A fork carriage hangs on two leaf chains, each over one wheel under the mast's rising head. Design that wheel.

- Chain: plates 15.1 mm high, about 20 wide over its pins. It wraps half round, and its two runs must hang 110 apart, centre to centre.
- Pull: 8.1 kN in each run, so 16.2 kN on the wheel, at about 9 rpm.
- It turns on two sealed bearings, 25 x 62 x 17, on a fixed 25 mm pin.
- The cheeks that hold the pin are 45 apart. A 2 mm spacer goes between each bearing and its cheek.
- A fixed keeper lies 66 above the axis.
- A chain that goes slack must find its way back into place.
- 400 a year; no regular greasing.

The chain rides on its plate edges, so the tread follows from the runs: 110 - 15 = 95 mm in diameter. The groove is 28 wide, about 4 to spare on each side of the chain. Flanges 6 thick rise to 116, so they guide 10.5 of the plates' 15.1 height, and they pass 8 under the keeper.

The width is 40. With two spacers that makes 44 of the 45 between the cheeks. A bearing sits flush in each end against a shoulder 55 across, and each carries 8.1 kN. The seats are 61.98, a light press on the outer rings, which turn with the load standing still.

I turn it from C45, which stands up to plate edges better than mild steel. Rim, groove, bore and one seat are cut in one chucking so that they run true; the second seat follows in soft jaws.

The model, in CadQuery:

```python
"""Sheave. For leaf chain BL534."""

import cadquery as cq

SHEAVE_D = 116
SHEAVE_TREAD = 95
SHEAVE_W = 40
B6305 = (25, 62, 17)


def half_section(*points):
    """The section to revolve about z, through points (diameter, z)."""
    return cq.Workplane("XZ").polyline([(d / 2, z) for d, z in points]).close()


seat, width = B6305[1] - 0.02, B6305[2]
sheave = half_section(
    (seat, 0.5), (seat + 1, 0), (SHEAVE_D, 0), (SHEAVE_D, 6),
    (SHEAVE_TREAD, 6), (SHEAVE_TREAD, SHEAVE_W - 6),
    (SHEAVE_D, SHEAVE_W - 6), (SHEAVE_D, SHEAVE_W), (seat + 1, SHEAVE_W), (seat, SHEAVE_W - 0.5),
    (seat, SHEAVE_W - width), (seat - 7, SHEAVE_W - width), (seat - 7, width), (seat, width),
).revolve(360, (0, 0, 0), (0, 1, 0))

result = sheave
```
